- One of two upright sides that hold a tilting camera in a small drone's body.
- Datum: the camera's pivot; x toward the tail, y up.
- Base plate's top face at y = -14.6, lid's underside at y = 10.4. Each has a slot centred on x = 2.8, 6.1 mm long and 1.6 wide with round ends; the lid is 1.5 mm thick.
- Posts elsewhere set the 25 mm gap. Lid screws should also clamp this part.
- The camera lies flat against one face, with an M2 pivot screw at the datum and an M2 lock screw 4.5 mm from it, straight above when the camera is level.
- Tilt: level to at least 40° up, set by hand, with stops.
- The camera's plug is passed in from the side, behind the camera, through x = 8.2 to 12.9 and y = -4.7 to 0.3.
- In a crash the 6 g camera pushes with 2.8 N, shared by two sides.
- 4,000 a year.

All the features lie in one plane, so this is a flat routed part, 1.5 mm phenolic laminate to suit the 1.6 mm slots.

The shoulders stand 25.08 mm apart, 0.04 mm proud at each end of the 25 mm gap, so the lid's screws pinch the plate. For that the 25.08 mm must be held to ±0.04 mm: at a router's usual ±0.1 mm a plate could come out at 24.98 mm and stand loose. Tabs 5 mm long and 1.4 high enter the slots, and their corners just fit the round ends. Small round reliefs beside each tab let the shoulders seat where a cutter would otherwise leave a radius.

The lock screw runs in a 2.2 mm arc slot of 45°, from straight above the pivot toward the tail. The slot's ends are the stops. Between slot and pivot hole 2.3 mm of material remains. Tightening both screws squeezes the plate on the camera, and at 1.4 N a side there is little to hold.

The rear edge is hollowed by 2.2 mm to pass the camera's plug, which leaves a waist 10 mm wide.

The part in OpenSCAD (millimetres):

```openscad
// Camera plate. Flat, with the pivot at the origin, x toward the tail and y up.

$fn = 96;
eps = 0.01;

SIDES = [1, -1];
M2_CLEAR = 2.2;
CAP_HEAD_H = 2;
BASE_T = 3;
BASE_Z = CAP_HEAD_H;
DECK_Z = BASE_Z + BASE_T;
STANDOFF_L = 25;
TOP_Z = DECK_Z + STANDOFF_L;
PIVOT_Y = -23.3;
PIVOT_Z = 19.6;
TILT_MOST = 45;  // degrees from level to the slot's far end
LOCK_R = 4.5;  // the lock screw's distance from the pivot
CHEEK_T = 1.5;
CHEEK_FRONT = -26.6;
CHEEK_REAR = -14.4;
CHEEK_WAIST = 2.2;
TAB_Y = -20.5;
TAB_L = 5;
TAB_H = 1.4;
TAB_RELIEF_R = 0.6;
CHEEK_PINCH = 0.04;  // at each shoulder: the camera plates are taller than the standoffs, so the top screws clamp them
SHOULDERS = [DECK_Z - CHEEK_PINCH - PIVOT_Z, TOP_Z + CHEEK_PINCH - PIVOT_Z];

front = CHEEK_FRONT - PIVOT_Y;
rear = CHEEK_REAR - PIVOT_Y;
tab = TAB_Y - PIVOT_Y;
low = SHOULDERS[0];
high = SHOULDERS[1];

// points along an arc, without its last one
function arc(r, start, end, centre = [0, 0], n = 48) =
    [for (i = [0 : n - 1]) let (a = start + (end - start) * i / n)
        centre + r * [cos(a), sin(a)]];

module slot_arc(r, start, end, width) {
    polygon(concat(
        arc(r + width / 2, start, end),
        arc(width / 2, end, end + 180, r * [cos(end), sin(end)]),
        arc(r - width / 2, end, start),
        arc(width / 2, start + 180, start + 360, r * [cos(start), sin(start)])
    ));
}

module outline() {
    difference() {
        union() {
            translate([front, low])
                square([rear - front, high - low]);
            translate([tab - TAB_L / 2, low - TAB_H])
                square([TAB_L, high - low + 2 * TAB_H]);
        }
        for (s = SIDES, y = SHOULDERS)
            translate([tab + s * (TAB_L / 2 + TAB_RELIEF_R), y])
                circle(TAB_RELIEF_R);  // lets the shoulders seat
        translate([rear + STANDOFF_L / 2 - CHEEK_WAIST, (low + high) / 2 - CHEEK_WAIST])
            circle(STANDOFF_L / 2, $fn = 192);
        slot_arc(LOCK_R, 90 - TILT_MOST, 90, M2_CLEAR);  // the lock screw's way
    }
}

difference() {
    linear_extrude(CHEEK_T)
        outline();
    translate([0, 0, -eps])
        cylinder(r = M2_CLEAR / 2, h = CHEEK_T + 2 * eps);
}
```
